This part carries an optical encoder's shaft and detector on the back of a servo motor. Its mounting face is the datum; angles are seen from the rear, anticlockwise from the right.

- Mounts: three M3 screws on radius 31.5 at 30, 150 and 260 degrees, with a 56 mm register between them, open 2.5 mm deep.
- Bearings: two 688 (8 × 16 × 5) with a 3 mm spacer between their outer rings, from 10 mm in front of the datum to 3 behind. A coupling turns 10.4 in front.
- Rear face, 4 behind: a detector board on two 2 mm dowels, 6 either side of centre and 21 below; a cover ring with 1.5 mm pegs on radius 27 at 60 and 200; three M2 screws on radius 23.5 at 0, 120 and 240.

The detector runs 0.5 mm from a glass disc, at about 95 °C. Keep within 72 mm diameter. Annual need: 3,000.

The gap of 0.5 mm needs the rear face, which carries the detector, square to the bearings and 1 mm behind their stop. The coupling needs the bearings square to the mounting face and true to the register. I turn the housing from 6061-T6 bar and cut the register, mounting face and bearing seat in one chucking, then turn the rear face with the mounting face seated against the jaws.

A 4 mm flange, 70 across, carries everything on its rear face. The register is 55.96 in diameter and 1.5 long, a slip fit that does not bottom. A 24 mm hub reaches 10 in front and stops 0.4 short of the coupling.

The bearing bore is 16.02, with room for adhesive, and runs 13 deep: exactly two bearings and the spacer. It ends at a lip with a 14.5 opening, which stops the outer ring and lets the shaft through.

The mounting screws have 3.4 clearance holes. Dowel and M2 holes go through. The peg holes are blind, 1.6 wide and 2 deep.

CAD program (CadQuery, mm):

```python
"""Encoder housing."""

import cadquery as cq
from math import cos, radians, sin, tan

LEAD_IN = 0.5
SLIP, BOND_PLAY = 0.04, 0.02  # play on the diameter of the encoder's pilot, and of a bonded seat
CLEAR = {2: 2.4, 3: 3.4, 4: 4.5, 10: 11}  # clearance holes, by thread
DRILL = {2: 1.6, 3: 2.5, 4: 3.3, 10: 8.5, 12: 10.2}
POINT = 118
SMALL_BEARING = (8, 16, 5)  # 688
SPACER = (15.95, 14, 3)  # between the outer rings only; the inner rings are bonded while a 15 N weight presses them toward each other
POST_R = 31.5
POST_ANGLES = (30, 150, 280)  # of the mounts, seen from the front; uneven, so that the encoder goes on one way only
HOUSING_D, HOUSING_T, HOUSING_PILOT_D, HOUSING_PILOT_L, HOUSING_HUB_D, HOUSING_HUB_L, HOUSING_LIP_D = 70, 4, 56, 1.5, 24, 10, 14.5
HOUSING_SCREWS = [180 - angle for angle in POST_ANGLES]
SMALL_BEARING_Z = 2 * SMALL_BEARING[2] + SPACER[2] - HOUSING_HUB_L
RING_BOSS_R = 23.5
RING_BOSS_ANGLE = 0
RING_PEG_R = 27
RING_PEG_ANGLES = (60, 200)
RING_PEG_HOLE = 2
DOWEL = (2, 6)
DOWEL_XY = ((-6, -21), (6, -21))


def revolved(points):
    """A half section (radius, z), revolved about Z."""
    return cq.Workplane("XZ").polyline(points).close().revolve(360, (0, 0, 0), (0, 1, 0))


def polar(radius, angle):
    return radius * cos(radians(angle)), radius * sin(radians(angle))


def drill_hole(d, depth):
    """A blind hole that runs down from z = 0 and ends in the drill's point."""
    return revolved([(0, 0), (d / 2, 0), (d / 2, -depth), (0, -depth - d / 2 / tan(radians(POINT / 2)))])


seat, pilot = (SMALL_BEARING[1] + BOND_PLAY) / 2, (HOUSING_PILOT_D - SLIP) / 2
part = (
    revolved([(HOUSING_LIP_D / 2, HOUSING_T), (HOUSING_D / 2 - LEAD_IN, HOUSING_T), (HOUSING_D / 2, HOUSING_T - LEAD_IN), (HOUSING_D / 2, 0), (pilot, 0),
              (pilot, LEAD_IN - HOUSING_PILOT_L), (pilot - LEAD_IN, -HOUSING_PILOT_L), (HOUSING_HUB_D / 2, -HOUSING_PILOT_L), (HOUSING_HUB_D / 2, -HOUSING_HUB_L),
              (seat + LEAD_IN, -HOUSING_HUB_L), (seat, LEAD_IN - HOUSING_HUB_L), (seat, SMALL_BEARING_Z), (HOUSING_LIP_D / 2, SMALL_BEARING_Z)])
    .faces(">Z").workplane(origin=(0, 0, 0))
    .pushPoints([polar(POST_R, angle) for angle in HOUSING_SCREWS]).hole(CLEAR[3])
    .polarArray(RING_BOSS_R, RING_BOSS_ANGLE, 360, 3).hole(2)
    .pushPoints(DOWEL_XY).hole(DOWEL[0])
)
for angle in RING_PEG_ANGLES:
    part = part.cut(drill_hole(DRILL[2], RING_PEG_HOLE).translate((*polar(RING_PEG_R, angle), HOUSING_T)))

result = part
```
